- Two of these hold up a robot's upper body, one at each end of the trunk's pitch servo. Ten are needed a year.
- Datum: the pitch axis.
- Above: the servo's horn on one side, its idler disc on the other. Each face is 28 across, with M2.5 threads on a 22 circle: eight in the horn, every 45 degrees from straight up, and four in the disc, which can be turned to suit. The horn's central screw is to be reached through 8 mm.
- Below: the end face of a solid aluminium spine, in the same plane as the horn's face. It runs from 3 ahead to 26 behind the axis, and from 27 to 37 below it. It may be drilled and tapped.
- The horn side alone takes the full 6.3 N m; the idler side only supports.
- The upper body, about 1.8 kg, bows from -20 to 70 degrees.
- Students must be able to fit it from outside.

Both faces lie in one plane, so a flat plate is enough: 2 mm 6061-T6, cut by laser and then drilled. The same piece serves both sides.

The spine's face is only 10 mm high, which leaves room for one row of fixings. Two M3 screws 7 mm apart clamp the plate, but at 1.5 kN each their friction resists only about 2 N m of turning. Two 4 mm spring pins, 20 mm apart at the ends of the row, take the torque instead: 6.3 / 0.02 = 315 N each, or 315 / (4 x 2) = 39 MPa on the hole's edge.

The outline runs from a 30 mm foot to a 14 mm radius round the horn and stays about 28 mm wide between them. There the full torque bends it edgewise at 6 x 6300 / (2 x 28²) = 24 MPa, so it needs no rib or thicker sheet.

The part in OpenSCAD (millimetres):

```openscad
// Trunk cheek, seen from the side: the sketch's x runs to the robot's back (y in the names below),
// its y runs up (z). The pitch axis is at (-2, 84).

$fn = 96;

trunk = [-2, 84];                 // the pitch axis
wall = 2;
clear_2_5 = 2.7;
clear_3 = 3.2;

// Dynamixel RX-64
horn_d = 28;
horn_circle = 22;
horn_screws = 4;

horn_bore = 8;

spine_head_y = [-5, 24];
spine_head_z = [47, 57];
cheek_screws = [[6, 52], [13, 52]];
cheek_pins = [[-0.5, 52], [19.5, 52]];    // the pins take the trunk's torque
spring_pin_d = 4;

eps = 0.01;

module discs(centres, d) {
    for (c = centres)
        translate(c) circle(d = d);
}

// An outline that runs anticlockwise through the points and closes round a boss.
module cheek(points, r, centre) {
    polygon(concat(points, [centre]));
    hull() {
        translate(centre) circle(r);
        polygon([points[len(points) - 1], centre, points[0]]);
    }
}

module horn_pattern(centre) {
    translate(centre) {
        for (i = [0 : horn_screws - 1])
            rotate(45 + i * 360 / horn_screws)
                translate([horn_circle / 2, 0]) circle(d = clear_2_5);
        circle(d = horn_bore);
    }
}

y0 = spine_head_y[0];
y1 = spine_head_y[1];
z0 = spine_head_z[0];
z1 = spine_head_z[1];

difference() {
    linear_extrude(wall)
        cheek([[y0 - 1, z1], [y0 - 1, z0], [y1, z0], [y1, z1]], horn_d / 2, trunk);
    translate([0, 0, -eps])
        linear_extrude(wall + 2 * eps) {
            horn_pattern(trunk);
            discs(cheek_screws, clear_3);
            discs(cheek_pins, spring_pin_d);
        }
}
```
